Inside each hollow joint of a robot arm a bundle of wires, 5.6 to 6.6 mm thick, runs along the turning axis and twists by up to 175° each way. Where it leaves the joint it must be held with a cable tie, close to the axis and about 12 mm above the joint's turning end face, so that the twist stays inside. That face has two M3 threads, 15.5 mm to one side of the axis and 8.5 mm to either side of the centre line. The next link is later lowered over the part, and its narrowest bore is 44 mm. The bundle may tug with 20 N. Five joints in each arm use the same part, which makes 1,000 a year.

The tie point is on the axis and the threads are off to one side, so an L does it: a foot on the threads and a tongue that stands beside the bundle. Both come from one piece of 1.5 mm 5052, laser-cut and bent once, which is cheap at 1,000 a year.

The tongue's face stands 4.5 mm from the axis, so a bundle tied against it runs within 2 mm of the centre. It is 8 mm wide and 17 mm high, with a 5 mm waist from 10 to 14 mm up where the tie can't slip off. A tug of 20 N at 12 mm bends it with 0.24 N m, or 80 MPa at the root, well under the metal's yield.

The foot widens to 27 mm only 3 mm beyond the bend, so just the narrow strip is bent. Its outer edge is rounded to a 43 mm circle about the axis and passes the 44 mm bore. Tumbling takes the burrs off edges that the wires could touch.

The part in CadQuery (millimetres):

```python
"""Cable bracket."""

import cadquery as cq

CLEAR = {3: 3.4, 4: 4.5, 5: 5.5, 6: 6.6, 8: 9}
BRACKET_T, BRACKET_R, BRACKET_X, BRACKET_H, BRACKET_W = 1.5, 1.5, 4.5, 17, 8
BRACKET_FOOT, BRACKET_SCREWS = (10.5, 20.5, 27), ((15.5, -8.5), (15.5, 8.5))
BRACKET_D = 43  # its foot passes the smallest pilot bore
TIE_Z, TIE_WAIST, TIE_W = 12, 5, 4

start, end, width = BRACKET_FOOT

side = (
    cq.Workplane("XZ")
    .polyline([
        (BRACKET_X, 0), (start, 0), (start, BRACKET_T), (BRACKET_X + BRACKET_T, BRACKET_T),
        (BRACKET_X + BRACKET_T, BRACKET_H), (BRACKET_X, BRACKET_H),
    ])
    .close()
    .extrude(BRACKET_W / 2, both=True)
    .edges(cq.selectors.NearestToPointSelector((BRACKET_X + BRACKET_T, 0, BRACKET_T)))
    .fillet(BRACKET_R)
    .edges(cq.selectors.NearestToPointSelector((BRACKET_X, 0, 0)))
    .fillet(BRACKET_R + BRACKET_T)
)
foot = cq.Workplane("XY").center((start + end) / 2, 0).box(
    end - start, width, BRACKET_T, centered=(True, True, False)
)
tie_notches = (
    cq.Workplane("XY", origin=(0, 0, TIE_Z))
    .pushPoints([(BRACKET_X, s * (TIE_WAIST + BRACKET_W) / 2) for s in (1, -1)])
    .box(4 * BRACKET_T, BRACKET_W, TIE_W)
)
screw_holes = (
    cq.Workplane("XY").pushPoints(BRACKET_SCREWS).circle(CLEAR[3] / 2).extrude(BRACKET_H)
)

result = (
    side.union(foot)
    .cut(tie_notches)
    .intersect(cq.Workplane("XY").circle(BRACKET_D / 2).extrude(BRACKET_H))
    .cut(screw_holes)
)
```
